Design the top closure of a small vacuum chamber, which also carries a plasma source.

Datum: middle of the chamber's opening; y to the rear.

- Chamber block: 152 x 144 mm, opening 120 x 120 mm R12, M5 threads at (±68, ±64).
- Source on top at (0, 28): gas passage 28 mm, face-sealed by a 36 x 2 mm O-ring in the source. M4 screws at (0, 1) and (±23.4, 41.5).
- Its shield: M3 at (±45.5, 4) and (±45.5, 44). The shield's back plate lies on the rear edge, M3 at x = ±15, 5 mm below the top.
- Thermal cut-out on top: M3 at (-42, -42) and (-18, -42).
- Cable saddles on top: M3 at (60, 45), (22, -26) and (-58, -26).
- Underneath: baffle, M3 at (±21, 28); lamp reflector, M3 at (±35, -8).
- Outside pressure 1 bar; inside, clean vacuum with oxygen radicals. Walls below 70 °C.
- 60 a year.

Nearly everything here is a sealing face or a thread, so I mill the lid from 6061 plate, 152 x 144 x 12 mm, and leave it bare and washed.

Its underside lies metal to metal on the block. A 3 mm cord in a groove 2.3 mm deep, on a 129 mm square, is squeezed by 23%. Air over that square gives 0.287 x 0.101 x 129² / 12² = 3.35 MPa in a full plate. Even three times as much at the edge of the 28 mm bore would be harmless to 6061-T6.

The thickness also has to hold threads from both sides without one breaking through. The M4 holes are 9.1 mm deep with their core and leave 2.9 mm; the M3 holes in the two faces leave 4.5 mm. This matters most at the baffle's screws. They lie 21 mm from the source's axis, partly under its O-ring, and a through hole there would leak.

The four M5 heads are sunk 5 mm.

CAD program (CadQuery, mm):

```python
"""Chamber lid."""

import math
import cadquery as cq

SIDES = (-1, 1)
G18, G14, N_THREAD = 9.728, 13.157, 15.88  # ISO 228 G1/8 and G1/4; 5/8-24 of an N jack
PITCH = {2: 0.4, 2.5: 0.45, 3: 0.5, 4: 0.7, 5: 0.8, 6: 1, 8: 1.25, 10: 1.5, 20: 1, 30: 1.5, G18: 0.907, G14: 1.337, N_THREAD: 1.058}
CORE = {2: 1.6, 3: 2.5, 4: 3.3, 5: 4.2, 6: 5, 10: 8.5, 20: 19, 30: 28.5, G18: 8.8, G14: 11.8}
CLEAR = {2: 2.2, 3: 3.4, 4: 4.5, 5: 5.5, 6: 6.6, 8: 9}
HEAD_ROOM = {4: 8, 5: 10}  # counterbores for ISO 4762 heads
GROOVE = {1.5: (2, 1.15), 2: (2.7, 1.55), 2.5: (3.3, 1.95), 3: (3.9, 2.3), 3.5: (4.6, 2.65)}  # cord: width, squeezed height
BODY_W = 152
BODY_D = 144
PLATE_T = 12
PLATE_RING = (129, 129, 16.5)
PLATE_SCREWS, PLATE_SCREW_SUNK = [(a * 68, b * 64) for a in SIDES for b in SIDES], 5
CUTOUT_X, CUTOUT_Y, CUTOUT_SCREW = -30, -42, 12
REFLECTOR_SCREW = 35
RACK_Y = -8
LAMP_Y = RACK_Y
SOURCE_Y = 28
SOURCE_BORE = 28
POST_R = 27
POSTS = [(POST_R * math.cos(math.radians(a)), POST_R * math.sin(math.radians(a))) for a in (90, 210, 330)]
SOURCE_SCREWS = [(x, -y) for x, y in POSTS]
SHIELD_W = 76
SHIELD_SCREWS = [(s * (SHIELD_W / 2 + 7.5), y) for s in SIDES for y in (-24, 16)]
BACK_PLATE_SCREWS = [(s * 15, -5) for s in SIDES]
BAFFLE_SCREW = 21
SADDLES = [(60, 45), (22, -26), (-58, -26)]  # on the chamber's lid


def tap(body, points, d, depth):
    """Blind threads; the core hole runs three pitches deeper."""
    return body.pushPoints(points).cboreHole(CORE[d], d, depth, depth + 3 * PITCH[d])


def grown(size, by):
    return size[0] + 2 * by, size[1] + 2 * by, size[2] + by


def rounded_block(size, height):
    width, depth, radius = size
    return cq.Workplane("XY").rect(width, depth).extrude(height).edges("|Z").fillet(radius)


def cord_groove(line, cord):
    """The ring that a face groove on a rounded rectangle takes away, upwards from z = 0."""
    width, height = GROOVE[cord]
    return rounded_block(grown(line, width / 2), height).cut(rounded_block(grown(line, -width / 2), height))


# outward-facing planes, so that holes run into the plate
top = cq.Workplane("XY", origin=(0, 0, PLATE_T))
bottom = cq.Workplane(cq.Plane(origin=(0, 0, 0), xDir=(1, 0, 0), normal=(0, 0, -1)))  # local y is -y
back = cq.Workplane("ZX", origin=(0, BODY_D / 2, 0))  # local x is z, local y is x

lid = (
    cq.Workplane("XY")
    .box(BODY_W, BODY_D, PLATE_T, centered=(True, True, False))
    .cut(cord_groove(PLATE_RING, 3))
)

lid = (
    lid.copyWorkplane(top)
    .pushPoints(PLATE_SCREWS)
    .cboreHole(CLEAR[5], HEAD_ROOM[5], PLATE_SCREW_SUNK)
    .pushPoints([(0, SOURCE_Y)])
    .hole(SOURCE_BORE)
)
lid = tap(lid, [(x, SOURCE_Y + y) for x, y in SOURCE_SCREWS], 4, 7)
lid = tap(lid, [(x, SOURCE_Y + y) for x, y in SHIELD_SCREWS], 3, 6)
lid = tap(lid, [(CUTOUT_X + s * CUTOUT_SCREW, CUTOUT_Y) for s in SIDES], 3, 6)
lid = tap(lid, SADDLES, 3, 6)

lid = tap(
    lid.copyWorkplane(bottom),
    [(s * BAFFLE_SCREW, -SOURCE_Y) for s in SIDES] + [(s * REFLECTOR_SCREW, -LAMP_Y) for s in SIDES],
    3,
    6,
)
lid = tap(lid.copyWorkplane(back), [(PLATE_T + z, x) for x, z in BACK_PLATE_SCREWS], 3, 6)

result = lid
```
